Water spilled on a robot's deck must not run down through the holes under its mast foot. This part keeps it out. Origin: midway between the two mast tubes.

- Foot: an oblong of 148 x 50 mm with round ends, and four toes 20 mm wide at x = ±39 that reach y = ±96.
- Tubes: 25 mm, at x = ±48, through 26 mm holes in the deck.
- Metal sleeves, 16 mm, at (±39, ±80), through 17 mm holes in the deck. They fix the gap between deck and foot at 2 mm and carry all the load.
- The deck is 3 mm acrylic and mustn't be pressed hard.
- Disinfectant wipes, indoors. 12 a year.

The sleeves set a 2 mm gap, so the seal only has to fill it, gently. I choose closed-cell foam, 3 mm thick: squeezed by a third it closes on both faces, takes up no water and hardly loads the acrylic. Rubber of that thickness would press far harder.

It is one piece, cut by laser from sheet, so there is no joint between the six holes and no die to pay for. The outline follows the foot. Only along the toes does it stand out by 1 mm a side, which allows for a foot set down slightly off.

The tube holes are 24.5 mm, 0.5 mm under the tube. The foam therefore wipes the tubes and stops water that runs down them. The sleeve holes are 16 mm, the sleeves' own size, so the foam closes round them without being caught under the metal.

The part in CadQuery (millimetres):

```python
"""Foot gasket. Seals the deck's six holes under the foot, and wipes the tubes."""

import cadquery as cq

TUBE_D = 25
TUBE_X = 48
FOOT = (148, 50, 100)
GASKET_T = 3
TOE_X = 39
TOE_W = 20
TOE_Y = 96
TOE_SCREW_Y = 80
SLEEVE_FLANGE_D = 16
SIDES = (-1, 1)


def corners(x, y):
    return [(sx * x, sy * y) for sx in SIDES for sy in SIDES]


toes = (
    cq.Workplane("XY")
    .pushPoints([(-TOE_X, 0), (TOE_X, 0)])
    .rect(TOE_W + 2, 2 * TOE_Y)
    .extrude(GASKET_T)
    .edges("|Z")
    .fillet(2)
)

gasket = (
    cq.Workplane("XY")
    .slot2D(*FOOT[:2])
    .extrude(GASKET_T)
    .union(toes)
    .faces(">Z")
    .workplane(origin=(0, 0, GASKET_T))
    .pushPoints([(-TUBE_X, 0), (TUBE_X, 0)])
    .hole(TUBE_D - 0.5)
    .pushPoints(corners(TOE_X, TOE_SCREW_Y))
    .hole(SLEEVE_FLANGE_D)
)

result = gasket
```
